Two charging contacts on a robot's tail must be held off its steel panel and insulated from it. They carry 29 V and 6 A.

Datum: the middle of the block's back, which lies on the panel; x sideways, y up. Each contact is a copper bar 44 × 14 × 6, lying sideways, at y = ±17. Its front face must stand 26 mm out from the panel, and a dock electrode presses on it with 20 N. Each bar has two M4 threads 24 apart. One is for holding it; the other takes a hexagonal brass post, 7 across flats, that brings the current back through the panel. The panel has 18 mm holes behind all four, and 4.5 mm holes at x = ±21, y = 0 for fixing the block.

Free room: 32 to one side, 43 to the other, 35 up and down. We build 200 a year.

A 6 mm bar with its face at 26 needs a seat at 20. I make the block 22 thick and sink each bar 2 mm into a pocket with 0.2 of play all round, so it can't turn on its one screw. 4 mm of copper stays proud for the electrode.

Acetal insulates, machines cleanly and takes a thread. At this volume a mould wouldn't pay, so it is milled from plate in two set-ups: pockets from the front, and the back.

The outline is 56 × 62, which leaves about 6 mm of plastic beyond the pockets, and 19.6 mm stand between the two. Each bar has a 4.5 mm hole for its screw and a 9 mm one for its post. I put the posts on opposite ends, so the two live leads leave almost 42 mm apart instead of 34. Two M4 threads at x = ±21 fix the block from behind the panel.

CAD program (build123d, mm):

```python
"""Contact block. Insulates the two charging contacts from the rear panel; z points out of the robot."""

from build123d import *

CLEAR = {3: 3.4, 4: 4.5, 5: 5.5, 6: 6.6}  # clearance holes
BLOCK, BLOCK_POCKET, BLOCK_SCREW_Y, CONTACT, CONTACT_PITCH, CONTACT_STUDS = (56, 62, 22), 2, 21, (44, 14, 6), 34, 24
TERMINALS, CONTACT_SCREWS = [[(i * j * CONTACT_STUDS / 2, j * CONTACT_PITCH / 2) for j in (1, -1)] for i in (-1, 1)]
TERMINAL_HOLE = 9

with BuildPart() as block:
    with BuildSketch():
        RectangleRounded(*BLOCK[:2], 5)
    extrude(amount=BLOCK[2])
    with BuildSketch(Plane.XY.offset(BLOCK[2])):
        with GridLocations(0, CONTACT_PITCH, 1, 2):
            RectangleRounded(CONTACT[0] + 0.4, CONTACT[1] + 0.4, 3.2)
    extrude(amount=-BLOCK_POCKET, mode=Mode.SUBTRACT)
    for d, spots in ((TERMINAL_HOLE, TERMINALS), (CLEAR[4], CONTACT_SCREWS)):
        with Locations(*spots):
            Hole(d / 2)
    with GridLocations(2 * BLOCK_SCREW_Y, 0, 2, 1):
        Hole(2)  # M4

result = block.part
```
